The height-adjustable stand of a laboratory cabinet needs an upright at each rear corner, 800 a year, into which a 38 mm square leg slides from below and is held by an M8 cross bolt running front to back. Measured down from the stand's top, that bolt lies at 335.5 mm and a second M8 bolt at 113.5 mm; both also hold a back panel on the front face, where a 40 x 20 mm rail (top at 5 mm) and a 40 x 40 mm rail (top at 417.5 mm) are joined too. Over the height settings the leg's top lies between 128.5 and 306.3 mm down, with the floor at 698.5 and 876.3 mm, and two of the four legs may have to carry the whole 280 kg.

The leg decides the section. Stock S235 tube of 45 x 45 x 3 has a 39 mm bore, so a 38 mm leg slides with 1 mm of play, and the 45 mm face leaves 2.5 mm beside each 40 mm rail for the weld. The weld bead inside plain stock can stand higher than the 1 mm of play and stop the leg, so the tube must be ordered with its inner bead removed, and a leg tried in it before sawing. Sawing and drilling need no tool of their own, and powder coat follows the welding.

At 560.5 mm long, the post still holds 254 mm of leg at the highest setting. The play then allows a lean of 1 / 254, about 0.2°, before the bolt closes it. At the lowest setting the post ends 138 mm above the floor.

Both cross holes are 9 mm for M8 and pass through both walls. With two legs carrying everything, each takes 280 x 9.81 / 2 = 1,370 N, and the walls see 1,370 / (2 x 3 x 8) = 29 MPa under the bolt. The upper hole's edge stays 10.5 mm above the leg's top at the lowest setting, so its bolt never blocks the leg.

CAD program (build123d, mm):

```python
"""Rear post. Here z runs up from its lower end, 560.5 below the stand's top.

STAND, POST_FOOT and the two bolts are heights above the floor, with the stand set at 825.5.
"""

from build123d import *

REAR = Vector(0, 1, 0)
UP = Vector(0, 0, 1)
FORE = -REAR
CUT = Mode.SUBTRACT
STAND = 825.5
POST, POST_WALL, POST_FOOT, TUBE_R = 45, 3, 265, 3
LEG_BOLT = 490
PANEL_BOLT = 712


def at(x, y, z, way=UP, along=None):
    """A place whose z points the given way."""
    return Location(Plane((x, y, z), x_dir=along, z_dir=way))


def holes(places, d, depth=5, frame=Pos()):
    with Locations([frame * place for place in places]):
        Hole(d / 2, depth)


def tube(w, h, wall, length):
    """Stock rectangular tube along z."""
    with BuildPart() as stock:
        with BuildSketch():
            RectangleRounded(w, h, TUBE_R + 1)
            RectangleRounded(w - 2 * wall, h - 2 * wall, TUBE_R + 1 - wall, mode=CUT)
        extrude(amount=length)
    return stock.part


heights = (LEG_BOLT, PANEL_BOLT)

with BuildPart() as post:
    add(tube(POST, POST, POST_WALL, STAND - POST_FOOT))
    holes([at(0, 0, z - POST_FOOT, FORE) for z in heights], 9, POST)

result = post.part
```
